Subject: the push rod that bends a robot finger, 4,000 a year. It moves 12.1 mm with up to 340 N, push or pull.

Datum: the end that holds the lead nut, z = 0.

- The nut's spigot is 5.96 mm across and 4.0 mm long, and is bonded in.
- A 4 mm screw passes through the nut and reaches z = 16.1 with the rod drawn in.
- The rod runs in an 8 mm bore and leaves it through a guide with a 6.0 mm bore. Anything wider than that must end by z = 5, or the stroke is cut short.
- The far end turns on a 2.5 mm crank pin at z = 30.0, in a bush 3.5 mm across and 2.4 mm long. There it dips into a slot 3.8 mm wide and needs 0.7 mm a side. This joint also keeps the rod from turning.
- A spring hooks onto the same pin beside the rod, and its coil begins 3.4 mm from the pin's centre. The rod's end must swing clear of it.

One end must swallow a screw and the other must fit a narrow slot, so the rod is a tube that becomes a tongue. I turn it from 303 stainless, grind the sliding length, mill the tongue and ream the eye.

- The shaft is 5.95 mm, 0.05 mm under its guide.
- The head is 7.7 mm across and 4.9 mm long. It gives the nut's 6 mm socket a wall of 0.85 mm.
- A 4.3 mm bore, 16.5 mm deep, clears the screw's end by 0.4 mm. The tube round it carries 340 / 13.3 = 26 MPa.
- The tongue is 2.4 mm thick, which gives the 0.7 mm a side. It starts at z = 18.5, past the bore's conical end, with 2 mm radii at its root.
- Beside the 3.5 mm eye about 5.5 mm² remain, so a pull of 340 N gives some 62 MPa.
- The rod ends 3 mm past the eye's centre, with its corners cut back by 1.7 mm. So it swings within 3.26 mm of that centre, and clears the spring's coil by 0.14 mm.

CAD program (build123d, mm):

```python
"""Finger rod."""

import math
from build123d import *

DRAFT = 1.5  # degrees, unless lean is given another angle, as it is here
FAR = 60  # reach of a cut that goes right through
LEAD_IN = 0.3  # chamfer at the mouth of the nut's socket
EYE_BUSH_D = 3.5
NUT_Z = 21.7
NUT_LAND = 0.8
NUT_SOCKET_D = 6
NUT_SOCKET_L = 4.1
ROD_D, ROD_PLAY, ROD_HEAD_D, ROD_HEAD_L, ROD_BORE, ROD_BORE_L = 6, 0.05, 7.7, 4.9, 4.3, 16.5
ROD_Z = NUT_Z + NUT_LAND
FINGER_REACH = 52.5
ROD_TONGUE_Z, ROD_TONGUE_T, ROD_END = 41, 2.4, 3


def lean(depth, degrees=DRAFT):
    return depth * math.tan(math.radians(degrees))


def rounded(corners):
    """A face through corners (u, v), or (u, v, radius) where it is rounded."""
    points, stops = [Vector(c[0], c[1]) for c in corners], []
    for k, (c, p) in enumerate(zip(corners, points)):
        a, b = (points[k - 1] - p).normalized(), (points[(k + 1) % len(points)] - p).normalized()
        half, r = math.radians(a.get_angle(b)) / 2, c[2] if len(c) > 2 else 0
        stops.append((p + a * (r / math.tan(half)), p + (a + b).normalized() * (r / math.sin(half) - r), p + b * (r / math.tan(half))) if r else (p,))
    return closed(stops)


def closed(stops):
    edges = []
    for here, there in zip(stops, stops[1:] + stops[:1]):
        if len(here) == 3:
            edges.append(Edge.make_three_point_arc(*here))
        edges.append(Edge.make_line(here[-1], there[0]))
    face = Face(Wire(edges))
    return face if face.normal_at().Z > 0 else -face


def turning(profile):
    """A piece turned about z from its (radius, z) outline."""
    with BuildPart() as piece:
        revolve(Plane.XZ * rounded(profile), Axis.Z)
    return piece.part


def rod_profile(reach):
    """z = 0 is the end that holds the nut."""
    r, end = (ROD_D - ROD_PLAY) / 2, reach - ROD_Z + ROD_END
    outside = [(ROD_HEAD_D / 2, 0), (ROD_HEAD_D / 2, ROD_HEAD_L), (r, ROD_HEAD_L), (r, end - 1.7), (r - 1.7, end)]
    inside = [(0, ROD_BORE_L + lean(ROD_BORE / 2, 20)), (ROD_BORE / 2, ROD_BORE_L), (ROD_BORE / 2, NUT_SOCKET_L), (NUT_SOCKET_D / 2, NUT_SOCKET_L), (NUT_SOCKET_D / 2, LEAD_IN), (NUT_SOCKET_D / 2 + LEAD_IN, 0)]
    return [*outside, (0, end), *inside]


def rod(reach):
    with BuildPart() as bar:
        add(turning(rod_profile(reach)))
        with Locations(Plane.YZ * Pos(0, reach - ROD_Z)):
            Hole(EYE_BUSH_D / 2)
    return bar.part


with BuildPart() as bar:
    add(rod(FINGER_REACH))
    for side in (1, -1):
        extrude(Plane.XZ * rounded([(side * ROD_TONGUE_T / 2, ROD_TONGUE_Z - ROD_Z, 2), (side * 8, ROD_TONGUE_Z - ROD_Z), (side * 8, FAR), (side * ROD_TONGUE_T / 2, FAR)]), ROD_D, both=True, mode=Mode.SUBTRACT)

result = bar.part
```
